- Carries a robot joint's drive above the coupling to the module below.
- Datum: lower mating face, z up.
- Coupling: lip 112 mm across, 3 mm thick; 20° flank to a 100 mm neck; shoulder at z 9.5. Mating pilot 72 mm, 6.6 mm long. Two 8 mm pins, 4.5 mm long, on 86 mm, at 90° and 270°.
- Contact board, 66 mm across, on spacers that stand at z 7.1; four M3 on 58 mm, at 45° and every 90° on. Its cables plug into its upper side, near the middle.
- Drive: flange at z 139, pilot 108 × 6 mm, body 98 mm across below. Eight M4 on 122 mm, 30° to either side of 0°, 90°, 180° and 270°, reach 10 mm past the flange; two 5 mm dowels on the same circle, at 135° and 315°.
- The drive's two input plugs hang below z 62, towards 180°, and must be reached from the side.
- Covers: seat 132 mm across, eight radial M3 at z 16, at 22.5° and every 45° on. At 0° and 180° their felt lies 54.5 mm from the axis, z 34 to 122; above, the covers slope outward at 45°.
- Emergency stop: 1,600 N m of bending, 730 N m of torque.
- 30 a year.

This is a tube with a flange at each end, so I turn it from 7075 and mill only what isn't round.

The drive's 98 mm body sets a 100 mm bore, and the felt at 54.5 mm limits the outside. A waist of 107 mm fits between them with a 3.5 mm wall and 1 mm of air to the felt.

Two windows, 56 × 70 mm with 12 mm corners, face the vents. They let fingers reach the plugs and air reach the drive. Beside them 1,600 N m gives about 140 MPa. The 730 N m of torque bends the two strips between the windows and adds about 40 MPa. Together that is about 180 MPa, far below 7075's yield.

The upper ring is 12 mm thick, so the M4 screws get their full 10 mm of thread. It is milled flat 57 mm from the axis on two sides, because the covers slope inward there.

The pin holes are reamed to 8.03 mm and 5 mm deep, so the pins enter freely and don't bottom. A 50 mm throat lets the cables through.

The part in FreeCAD (millimetres):

```python
"""Straight housing."""

import math
import FreeCAD as App
import Part
from FreeCAD import Vector

SKIN_R = 70
LIP_R, LIP, FLANK_ANGLE, NECK_R, SHOULDER = 56, 3, 20, 50, 9.5
PILOT_R, LEAD_IN = 36, 1
KEY_D = 8
KEY_HEAD = 4.5
KEY_ANGLES = (90, 270)
CONTACT_FACE, CONTACT_SCREW_R, THROAT_R = 2.5, 29, 25
PCB = 1.6
CONTACT_ANGLES = (45, 135, 225, 315)
SPACERS = (3, 1)
CORE_R, FLANGE, RADIAL_SCREWS = 66, 22, 16
BOLT_R = 43
STRAIGHT_DRIVE = 224
TIE_R = 61
MOUNT_FACE = -85
MOUNT_PILOT_R = 54
MOUNT_PILOT = 6
MOUNT_RING = 12
MOUNT_FLAT = 57
MOTOR_ROOM_R = 50
EIGHT, CARTRIDGE_ANGLES = [22.5 + 45 * k for k in range(8)], range(0, 360, 90)
MOUNT_DOWELS, DOWEL = (45, 225), (5, 6)  # a dowel's diameter, and how deep it sits
UNDER, OVER = 0.02, 0.03  # the reamers for a dowel's press seat, and for the hole that it enters
MOUNT_ANGLES = [a for a in range(0, 360, 30) if a not in CARTRIDGE_ANGLES]
WAIST_R, HOUSING_FLOOR, WINDOW, WINDOW_CORNER = 53.5, 18, (56, 30, 100), 12
X, Y, Z = Vector(1, 0, 0), Vector(0, 1, 0), Vector(0, 0, 1)
FLIP = App.Rotation(X, 180)
PITCH = {3: 0.5, 4: 0.7, 5: 0.8, 6: 1, 8: 1.25, 10: 1, 18: 2.5}  # M10 is a fine thread
POINT = 0.3  # a drill's point, in diameters


def polar(r, angle):
    return r * math.cos(math.radians(angle)), r * math.sin(math.radians(angle))


def circle_of(r, z, angles, down=False):
    """Spots on a bolt circle."""
    return [App.Placement(Vector(*polar(r, a), z), FLIP if down else App.Rotation()) for a in angles]


def round_about(r, z, angles):
    """Spots that look outward from a cylinder."""
    return [App.Placement(Vector(*polar(r, a), z), App.Rotation(Z, a) * App.Rotation(Y, 90)) for a in angles]


def chamfered(profile):
    """The corners of a profile; a third number chamfers that corner."""
    corners = []
    for before, here, after in zip(profile[-1:] + profile, profile, profile[1:] + profile):
        if len(here) == 2:
            corners.append(tuple(here))
            continue
        for other in (before, after):
            share = here[2] / math.dist(here[:2], other[:2])
            corners.append(tuple(h + (o - h) * share for h, o in zip(here[:2], other)))
    return corners


def turned(profile):
    """A revolved profile of (radius, z)."""
    points = [Vector(r, 0, z) for r, z in chamfered(profile)]
    return Part.Face(Part.makePolygon(points + points[:1])).revolve(Vector(0, 0, 0), Z, 360)


def pilot_of(d, depth, kind):
    """Diameter and depth of the drill that goes first."""
    if kind == "tap":
        return round(d - PITCH[d] + 0.01, 1), depth + 3 * PITCH[d]
    return round(d - 0.2, 1), depth + 1


def drill(spots, d, depth, kind, blind=False, sink=0, above=0.2):
    """The tools that cut a set of holes."""
    r, (pilot, deep) = d / 2, pilot_of(d, depth, kind)
    mouth = (r + sink + above, above), (r, -sink)
    if not sink:
        mouth = [(r, above)]
    end = [(0, -depth)]
    if blind:
        end = [(pilot / 2, -depth), (pilot / 2, -deep), (0, -deep - POINT * pilot)]
    tool = turned([(0, above), *mouth, (r, -depth), *end])
    return [tool.transformed(spot.toMatrix()) for spot in spots]


def flank(r):
    """How far the coupling's flank lies from the mating face at a radius."""
    return LIP + (LIP_R - r) * math.tan(math.radians(FLANK_ANGLE))


CONTACT_SEAT = CONTACT_FACE + PCB + SPACERS[0]
STRAIGHT_MOUNT = STRAIGHT_DRIVE + MOUNT_FACE
IN_STRAIGHT = App.Placement(Vector(0, 0, STRAIGHT_DRIVE), App.Rotation(Z, 90))  # the drive's place, with its bus sockets behind a window
MOUNT_RECESS = MOUNT_PILOT + 0.5

housing = turned([
    (THROAT_R, CONTACT_SEAT), (PILOT_R, CONTACT_SEAT), (PILOT_R, 0, LEAD_IN),
    (LIP_R, 0, 0.5), (LIP_R, LIP), (NECK_R, flank(NECK_R)),
    (NECK_R, SHOULDER), (CORE_R, SHOULDER), (CORE_R, FLANGE),
    (WAIST_R, FLANGE, 3), (WAIST_R, STRAIGHT_MOUNT - MOUNT_RING, 3),
    (CORE_R, STRAIGHT_MOUNT - MOUNT_RING), (CORE_R, STRAIGHT_MOUNT, 0.5),
    (MOUNT_PILOT_R, STRAIGHT_MOUNT, 0.5), (MOUNT_PILOT_R, STRAIGHT_MOUNT - MOUNT_RECESS),
    (MOTOR_ROOM_R, STRAIGHT_MOUNT - MOUNT_RECESS, 1), (MOTOR_ROOM_R, HOUSING_FLOOR),
    (THROAT_R, HOUSING_FLOOR, 1),
])

key_holes = drill(circle_of(BOLT_R, 0, KEY_ANGLES, down=True), KEY_D + OVER, KEY_HEAD + 0.5, "ream", blind=True, sink=0.5)
board_screws = drill(circle_of(CONTACT_SCREW_R, CONTACT_SEAT, CONTACT_ANGLES, down=True), 3, 7, "tap", blind=True)
cover_screws = drill(round_about(CORE_R, RADIAL_SCREWS, EIGHT), 3, 5, "tap", blind=True)
drive_screws = drill(circle_of(TIE_R, STRAIGHT_MOUNT, MOUNT_ANGLES), 4, MOUNT_RING, "tap")
drive_dowels = drill([IN_STRAIGHT * s for s in circle_of(TIE_R, MOUNT_FACE, MOUNT_DOWELS)], DOWEL[0] - UNDER, DOWEL[1], "ream", blind=True)
housing = housing.cut(key_holes + board_screws + cover_screws + drive_screws + drive_dowels)

width, z0, z1 = WINDOW
window = Part.makeBox(2 * SKIN_R, width, z1 - z0, Vector(-SKIN_R, -width / 2, z0))
window = window.makeFillet(WINDOW_CORNER, [e for e in window.Edges if abs(e.Length - 2 * SKIN_R) < 1e-6])
flats = [
    Part.makeBox(MOUNT_RING, 2 * SKIN_R, 2 * MOUNT_RING, Vector(x, -SKIN_R, STRAIGHT_MOUNT - 1.5 * MOUNT_RING))
    for x in (MOUNT_FLAT, -MOUNT_FLAT - MOUNT_RING)
]
housing = housing.cut([window] + flats)

result = housing
Part.show(result)
```
